- Pairs of these plates, one pair each side, stand a carrier's lift unit on its front frame and let the two rock.
- Datum: the lower pin; y rearward, z up. The upper pin is at (24, 98). Both pins are 16 mm.
- A cross shaft passes at (6, 54), with a flange of 58 mm diameter beside the plate. It shifts by about 0.4 mm as the frames rock.
- A swinging rod end of 15 mm radius comes as near as (38, 127).
- The plates of a pair stand 14 mm apart, astride 12 mm plates at both pins. Their thickness sets the pins' end float, so hold it to 0.05 mm.
- The fitter must be able to handle a pair as one unit.
- Load: 3 kN of compression for each plate, along the line of the pins.
- 2400 a year.

A straight link is impossible: the line between the pins passes 7 mm from the shaft's centre. The plate therefore curves round behind the shaft, with a hollow of 31 mm radius that leaves 2 mm round the flange.

The price is bending. At the shaft's height the metal runs from 37 to 65 mm, a waist of 28 mm whose middle lies 37 mm off the line of force. Then 3000 x 37 is 111 Nm, and in 8 mm plate a straight waist would see about 106 MPa of bending. The curve, of 45 mm mean radius, raises that by about a quarter at the hollow's edge, to 134 MPa, and compression adds 13 MPa. S355 leaves a factor of about 2.4.

The top is kept tight round the upper pin, because of the passing rod end. I laser-cut the outline, face the plate to 8 mm for the end float and ream both pin holes. A 4 mm hole at (34, 10) takes a spring pin that joins the pair for assembly. The finish is black oxide.

CAD program (build123d, mm):

```python
"""Base link, drawn flat: from the lower pin, x runs rearward and y up. It curves round behind the cross shaft."""

from build123d import *

THIN = 8
SHAFTS = [(-268, 98), (104, 98)]
PIN = 16
SMALL_EYE = 15
LINK_DOWEL = 4
LINK_DOWEL_AT = (34, 10)
BASE_LINK = (24, 98)
BASE_LINK_AT = (-274, 44)


def boss(diameter, z0, z1, points=((0, 0),), plane=Plane.XY, mode=Mode.ADD):
    add([Solid.make_cylinder(diameter / 2, z1 - z0, Plane(plane.from_local_coords((x, y, z0)), plane.x_dir, plane.z_dir)) for x, y in points], mode=mode)


def bore(diameter, z0, z1, points=((0, 0),), plane=Plane.XY):
    boss(diameter, z0, z1, points, plane, Mode.SUBTRACT)


def rounded(points, radius=0):
    """A polygon with rounded corners; a third number of a point is its own radius."""
    turn = sum(a[0] * b[1] - a[1] * b[0] for a, b in zip(points, [*points[1:], points[0]]))
    with BuildSketch(mode=Mode.PRIVATE) as sketch:
        Polygon(*[p[:2] for p in points[:: 1 if turn > 0 else -1]], align=None)
        for x, y, r in [(*p, radius)[:3] for p in points]:
            if r:
                fillet(sketch.vertices().sort_by_distance((x, y, 0))[0], r)
    return sketch.sketch


top, head = BASE_LINK[1] + SMALL_EYE, BASE_LINK[0] - SMALL_EYE
shaft = (SHAFTS[0][0] - BASE_LINK_AT[0], SHAFTS[0][1] - BASE_LINK_AT[1])
with BuildPart() as part:
    with BuildSketch() as sketch:
        add(rounded([(-SMALL_EYE, -SMALL_EYE), (22, -SMALL_EYE), (65, 24, 30), (65, 72, 30), (34, top), (head, top), (head, shaft[1], 0), (-SMALL_EYE, shaft[1], 0)], 14))
        with Locations(shaft):
            Circle(31, mode=Mode.SUBTRACT)
        fillet([sketch.vertices().sort_by_distance((x, y, 0))[0] for x, y in ((-SMALL_EYE, 31), (head, 85))], 2)
    extrude(amount=THIN)
    bore(PIN, 0, THIN, [(0, 0), BASE_LINK])
    bore(LINK_DOWEL, 0, THIN, [LINK_DOWEL_AT])

result = part.part
```
